A welding bench stands on a flat steel bed, 2,400 x 770 mm, with a 2,000 x 440 mm window in its middle. Something must raise the bench's two pedestals off this bed and stiffen it.

Lengths are from the bed's end, widths from its centre line, heights from its top.

- The pedestals are 390 mm wide. They stand at 155 to 610 mm and 1,980 to 2,245 mm, at a height of 93 mm.
- Together they bring down about 6 kN.
- A robot beside the bench is tied to it by two welded pads, 170 x 60 mm, with their backs 280 mm from the centre line and their middles 42 mm up. Each takes about 800 N downward.
- Separate plates will close the ends.
- It is welded to the bed and painted.

We build 60 benches a year.

One bent sheet gives the top and both side walls, with no long seams at the top corners. I make it a channel, open side down, from 6 mm S235. Welded to the bed along both lower edges, it forms a section that is far stiffer than the bed alone. A ladder of tubes would need more cuts and welds, and would still want a top plate.

The outside is 560 mm wide and 93 mm high, so the robot's pads lie flat on the walls and the pedestals stand at their height. The walls land 54 mm outside the bed's window, on solid plate.

A length of 2,138 mm, centred on the bed, carries the top 24 mm past each pedestal; that leaves room for their welds. The inner bend radius is 8 mm, a little over the sheet's thickness. The blank has no holes: everything that joins it is welded.

The model, in FreeCAD:

```python
"""Deck. x = 0 is the middle of its length, 1,200 mm from the bed's end; z = 0 is the bed's top."""

import FreeCAD as App
import Part
from FreeCAD import Vector

DECK, DECK_WALL, DECK_BEND = (2138, 560, 93), 6, 8


def rounded(length, width, bottom, top, r):
    """A box centred on x and y, with its two long top edges rounded to radius r."""
    box = Part.makeBox(length, width, top - bottom, Vector(-length / 2, -width / 2, bottom))
    edges = [e for e in box.Edges if abs(e.CenterOfMass.x) < 1e-3 and abs(e.CenterOfMass.z - top) < 1e-3]
    return box.makeFillet(r, edges)


length, width, height = DECK
outside = rounded(length, width, 0, height, DECK_BEND + DECK_WALL)
inside = rounded(length + 20, width - 2 * DECK_WALL, -10, height - DECK_WALL, DECK_BEND)
deck = outside.cut(inside)

result = deck
Part.show(result)
```
